Design the carrier that holds two driven wheels under one end of a standing carrier; 12 a year. x runs outward from the end wall, y from the middle, z from the ground.

- Above: four M12 threads facing down at z 300, at x 125 and 290, y ±250.
- Wheel axis: x 158, z 150. Each bearing housing seats on the plane y ±335, with a 64 pilot and four M10 bolts on a 98 circle, at 45°. The same bolts hold a gearhead on the inner side.
- Two cross plates, at x 67 and 306, will keep the bearing seats square to each other.
- Motor leads rise at x 262, y ±95.
- Bumper parts sweep past beyond y ±346. Keep within x 5 to 328, and above z 65.

Each wheel pushes up with 1,760 N at y 475 and drives with 850 N at the ground. Road spray.

Both bearing seats and the bolting face can come from one folded sheet, so their holes are cut in one blank. It is a U of 6 mm S355: 257 long, 670 over its cheeks, which reach down to z 80.

The wheel's load acts 140 outside the cheek: 1,760 × 140 = 246 N m. A bare cheek would see 246,000 / (257 × 6²/6) = 160 MPa and would flex; the cross plates take most of that, so the cheek needs no more thickness.

The pilot holes are 64.3, which centres the housings. The M12 holes are 14, so the cradle can be set square before it is tightened. A window of 200 × 420 in the top lets the motor leads up and saves weight.

Two 6.6 holes in the top take M6 screws that hold the cradle while the cut edges are broken.

The part in build123d (millimetres):

```python
"""Drive cradle. Its origin lies on its top."""

import math
from build123d import *

RAIL_Y = 250
BEARER_Z = 320
PAD = (40, 40, 20)
PAD_X = (125, 290)
TYRE_D = 300                   # 3.50-5
AXLE_Z = TYRE_D / 2
DRIVE_X = 158
CRADLE = 6
CRADLE_R = 8
CRADLE_HOLE = 14
CRADLE_TOP = BEARER_Z - PAD[2]
DRIVE_CRADLE_X = (60, 317)
CHEEK_Y = 335
CHEEK_Z = 80
DRIVE_WINDOW = (190, 200, 420, 20)  # middle x, length, width, radius
CRADLE_TOOL_HOLES = [(190, -295), (190, 295)]  # M6 screws hold the cradle by these while its edges are broken
HOUSING_PILOT = (64, 5)
PILOT_HOLE = HOUSING_PILOT[0] + 0.3
HOUSING_PCD = 98
CLEAR = {3: 3.4, 4: 4.5, 5: 5.5, 6: 6.6, 8: 9, 10: 11, 12: 13}
SIDES = (1, -1)
UP = (Align.CENTER, Align.CENTER, Align.MIN)
CUT = Mode.SUBTRACT


def span(x0, x1, y0, y1, radius=0, mode=Mode.ADD):
    """A rectangle between its edges, in the open sketch."""
    with Locations(((x0 + x1) / 2, (y0 + y1) / 2)):
        if radius:
            RectangleRounded(abs(x1 - x0), abs(y1 - y0), radius, mode=mode)
        else:
            Rectangle(abs(x1 - x0), abs(y1 - y0), mode=mode)


def drill(points, way, d, depth):
    """Holes into the open part, from points on its skin."""
    with Locations(*[Plane(origin=p, z_dir=way) for p in points]):
        Cylinder(d / 2, depth, align=UP, mode=CUT)


def corners(sketch, *points):
    return [v for v in sketch.vertices() if any(math.dist((v.X, v.Y), p) < 0.01 for p in points)]


def channel_section(plane, x0, x1, z, leg, t, radius):
    """Sheet with two bends: its back at z from x0 to x1, the legs signed."""
    tz = math.copysign(t, leg)
    with BuildSketch(plane) as section:
        span(x0, x1, z, z + leg)
        span(x0 + t, x1 - t, z + tz, z + leg, mode=CUT)
        fillet(corners(section, (x0 + t, z + tz), (x1 - t, z + tz)), radius)
        fillet(corners(section, (x0, z), (x1, z)), radius + t)
    return section.sketch


def cradle_bolts():
    return [(x, s * RAIL_Y) for x in PAD_X for s in SIDES]


def window(size):
    with BuildSketch() as opening:
        with Locations((size[0], 0)):
            RectangleRounded(*size[1:])
    return opening.sketch


x0, x1 = DRIVE_CRADLE_X
axle = (DRIVE_X, AXLE_Z - CRADLE_TOP)
with BuildPart() as cradle:
    extrude(channel_section(Plane.YZ.offset(x0), -CHEEK_Y, CHEEK_Y, 0, CHEEK_Z - CRADLE_TOP, CRADLE, CRADLE_R), amount=x1 - x0)
    extrude(window(DRIVE_WINDOW), amount=-CRADLE, mode=CUT)
    drill([(x, y, 0) for x, y in CRADLE_TOOL_HOLES], (0, 0, -1), CLEAR[6], CRADLE)
    drill([(x, y, 0) for x, y in cradle_bolts()], (0, 0, -1), CRADLE_HOLE, CRADLE)
    with BuildSketch(Plane.XZ):
        with Locations(axle):
            Circle(PILOT_HOLE / 2)
            with PolarLocations(HOUSING_PCD / 2, 4, 45):
                Circle(CLEAR[10] / 2)
    extrude(amount=CHEEK_Y, both=True, mode=CUT)

result = cradle.part
```
